- Right half of a telescoping crossbar above a grooming table.
- Datum: inner face of the slider on the right-hand post, where this half begins. The opposite slider's face is 1,200 mm away.
- The left half is a 20 x 20 mm stainless tube; its free end reaches to 440 mm from the datum and runs inside this piece.
- An eye for the dog's tether hangs below at 135 mm. A brace from the slider also meets the underside.
- An M8 hand knob, on a nut with a 10.3 mm collar, locks the two halves from above.
- Pull on the eye: 300 N, down or slanting 30 degrees sideways.
- Handled wet every day. 1,500 a year.

The two halves have to act as one beam, so the overlap matters more than the wall. At 630 mm long, this half swallows 190 mm of the other, more than seven times its own width, and the joint stays straight with 0.5 mm of play per side.

The section is 25 x 25 x 2 tube in 304, whose 21 mm bore takes the 20 mm bar as bought. With 300 N at the eye, and ignoring the brace, the bending is 300 x 135 x 1,065 / 1,200 = 36 N·m, or about 30 MPa.

One 10.5 mm hole in the top face takes the collar of the knob's nut. It sits 63 mm from the free end, well inside the overlap, so the screw always lands on the inner tube. The bar is sawn, drilled in a jig, TIG welded to its slider, brace and eye, and polished.

The part in CadQuery (millimetres):

```python
"""Outer bar, along x about its middle, top face up (+z).

The brief's datum, the slider's inner face, is the end at x = +315; the free end is at x = -315.
SLEEVE_IN and WIDTH_KNOB_X count from midway between the two sliders.
"""

import cadquery as cq

RIM_TUBE = (25, 50, 1.5)
SLEEVE_TUBE = (25, 25, 2)
TOP_L = 1250
RIM_X = (TOP_L - RIM_TUBE[0]) / 2
SLEEVE_IN = RIM_X - SLEEVE_TUBE[0] / 2
OUTER_BAR_L = 630
WIDTH_KNOB_X = 33
PILOT = {8: 10.5, 10: 12.5}  # holes for the collars of weld nuts to DIN 929

length = OUTER_BAR_L
w, h, wall = SLEEVE_TUBE

bore = cq.Workplane("XY").box(length, w - 2 * wall, h - 2 * wall).edges("|X").fillet(1)
bar = cq.Workplane("XY").box(length, w, h).edges("|X").fillet(wall + 1).cut(bore)

pilot = (
    cq.Workplane("XY", origin=(WIDTH_KNOB_X - SLEEVE_IN + length / 2, 0, h / 2))
    .circle(PILOT[8] / 2)
    .extrude(-(wall + 4))
)

result = bar.cut(pilot)
```
